A toy cleaning trolley needs the piece by which a child over three pushes, tips and lifts it. It fits on two uprights, 25 mm across with flat tops; take the point midway between those tops as datum. At 88 mm to each side a split stud rises, 19.25 mm across at its top and 20 mm at its root. At 34.3 mm up, its two prongs carry heads 5 mm high that stand out 0.7 mm to left and right, and can spring inward. The hand must find its grip between 120 and 220 mm above the datum, and a dustpan leans lightly on the front of the right side, about 110 mm up. The worst load is the trolley lifted with a full bucket, 20 N. It is used indoors with wet hands, and 100,000 are needed a year.

An arch joins the two studs in one piece and gives the same grip to either hand. I mould it in polypropylene, which is cheap, unharmed by water and coloured throughout. The arch has a radius of 88 mm, so it runs straight up from the studs, and its section is 25 mm across. Above the sockets it is open at the rear: one core hollows it to 2 mm walls, which thin to 1.2 mm at the rear edges, with eight cross ribs to keep the channel in shape. The grip's walls are thicker: 3 mm, and up to 4.2 mm under its beads.

Each socket is 34 mm deep and 19.5 mm across at its top, with 0.6 degrees of draft to match the stud. Above it the room widens, so the heads spring out and catch by 0.6 mm on each side, with 0.3 mm of play in height. A 27 mm collar stiffens each mouth.

The grip is 81 mm long, with twelve rounded beads up to 29.4 mm across. They run round the section, so they leave the mould along the pull. The open rear is less pleasant to hold than a closed tube, but needs no long curved core.

The part in OpenSCAD (millimetres):

```openscad
// Handle. The origin is the centre of the arch.

$fn = 96;
ARCH_FN = 120;
BEAD_FN = 48;
ARC_STEPS = 30;
eps = 0.01;

WALL = 2;
DRAFT = 1;
CORE_DRAFT = 0.6;
POST_X = 88;
POST_R = 12.5;
POST_BACK = 4;  // the uprights are open at the rear
POST_LEAN = 2;  // draft of their inner walls
FRAME_Z1 = 334.5;
PANEL_Y = 20;
RIB = 1.5;
ARCH_Z = 417;
COLLAR_R = 13.5;
COLLAR_H = 17;
SOCKET_D = 19.5;
SOCKET_H = 34;
ARCH_RIBS = [-84:24:84];  // angles from the top
GRIP_R = 13.5;
BEAD_R = 14.7;
BEADS = 12;
BEAD_STEP = 4.8;

leg = ARCH_Z - FRAME_Z1;
sleeve = SOCKET_H - leg;
half_grip = BEAD_STEP * (BEADS - 1) / 2;

function rise(length, angle = DRAFT) = length * tan(angle);

function reverse(points) = [for (i = [len(points) - 1:-1:0]) points[i]];

// Points strictly between two angles of a circle
function arc(r, from, to, steps) =
    [for (i = [1:steps - 1]) let (a = from + (to - from) * i / steps) [r * cos(a), r * sin(a)]];

// The part of a circle in front of the rear opening, from -x to +x
function front_arc(r) =
    let (a = asin(POST_BACK / r), x = sqrt(r * r - POST_BACK * POST_BACK))
    concat([[-x, POST_BACK]], arc(r, 180 - a, 360 + a, ARC_STEPS), [[x, POST_BACK]]);

// The section of the room in an upright or in the handle, which opens toward +y.
function channel(inset) =
    let (r = POST_R - inset, x = r + rise(POST_BACK, POST_LEAN))
    concat(
        [[-x, POST_BACK], [-r, 0]],
        arc(r, 180, 360, 24),
        [[r, 0], [x, POST_BACK]]
    );

module post_section() {
    a = asin(POST_BACK / POST_R);
    polygon(concat(front_arc(POST_R), arc(POST_R, a, 180 - a, 18)));
}

module open_section() {
    polygon(concat(front_arc(POST_R), reverse(channel(WALL))));
}

// The room together with all that is open behind it
module room_section() {
    r = POST_R + 1;
    polygon(concat(
        channel(WALL),
        [[r, POST_BACK], [r, r], [-r, r], [-r, POST_BACK]]
    ));
}

// A drafted plate across the channel, in the plane XY.
module cross_rib(thickness) {
    front = -POST_R;
    back = PANEL_Y + 3 * WALL;
    tip = thickness / 2 - rise(back - front, CORE_DRAFT - 0.05);
    intersection() {
        translate([-POST_R, 0, 0])
            rotate([90, 0, 90])
                linear_extrude(2 * POST_R)
                    polygon([
                        [front, -thickness / 2],
                        [back, -tip],
                        [back, tip],
                        [front, thickness / 2]
                    ]);
        linear_extrude(2 * thickness, center = true)
            polygon(front_arc(POST_R - 0.9));
    }
}

// All that lies below the ledge that the spigots catch on
module below_sleeve_top() {
    y = 2 * POST_R;
    rotate([90, 0, 90])
        linear_extrude(2 * POST_X)
            polygon([
                [-y, sleeve + rise(y)],
                [-y, sleeve - y],
                [y, sleeve - y],
                [y, sleeve - rise(y)]
            ]);
}

// Places a part on the arch, at an angle from the top.
module round_arch(angle) {
    rotate([0, angle - 90, 0])
        translate([POST_X, 0, 0])
            children();
}

// Sweeps a section along the arch, evenly to both sides of the top.
module sweep_arch(half_angle) {
    rotate([0, half_angle - 90, 0])
        rotate([-90, 0, 0])
            rotate_extrude(angle = -2 * half_angle, $fn = ARCH_FN)
                translate([POST_X, 0])
                    children();
}

// Ribbed grip
module grip() {
    sweep_arch(half_grip)
        polygon(concat(front_arc(GRIP_R), reverse(front_arc(POST_R - 0.7))));
    for (k = [0:BEADS - 1])
        round_arch(k * BEAD_STEP - half_grip) bead();
}

module bead() {
    root = POST_R - 0.4;
    a = acos((root - BEAD_R + 4) / 4);
    back = asin(POST_BACK / root) + 1;
    difference() {
        rotate([0, 0, 180 - back])
            rotate_extrude(angle = 180 + 2 * back, $fn = BEAD_FN)
                translate([BEAD_R - 4, 0])
                    polygon(arc(4, -a * 1.2, a * 1.2, 12));
        translate([-2 * BEAD_R, POST_BACK, -BEAD_R])
            cube([4 * BEAD_R, 2 * BEAD_R, 2 * BEAD_R]);
    }
}

module collar() {
    rotate_extrude()
        polygon([
            [0, 0],
            [COLLAR_R, 0],
            [COLLAR_R, COLLAR_H - 2],
            [POST_R - 0.5, COLLAR_H + 1],
            [0, COLLAR_H + 1]
        ]);
}

module socket() {
    translate([0, 0, -eps])
        cylinder(
            h = SOCKET_H + 1 + eps,
            r1 = SOCKET_D / 2 + rise(SOCKET_H, CORE_DRAFT),
            r2 = SOCKET_D / 2
        );
}

module upright() {
    difference() {
        union() {
            translate([0, 0, -leg])
                linear_extrude(leg)
                    translate([POST_X, 0]) post_section();
            translate([POST_X, 0, -leg]) collar();
        }
        translate([POST_X, 0, -leg]) socket();

        // Open at the rear, above the sleeve
        difference() {
            translate([0, 0, sleeve - WALL])
                linear_extrude(leg)
                    translate([POST_X, 0]) room_section();
            below_sleeve_top();
        }
    }
}

module handle() {
    sweep_arch(90) open_section();
    for (angle = ARCH_RIBS)
        round_arch(angle) cross_rib(RIB);
    grip();
    upright();
    mirror([1, 0, 0]) upright();
}

union() handle();
```
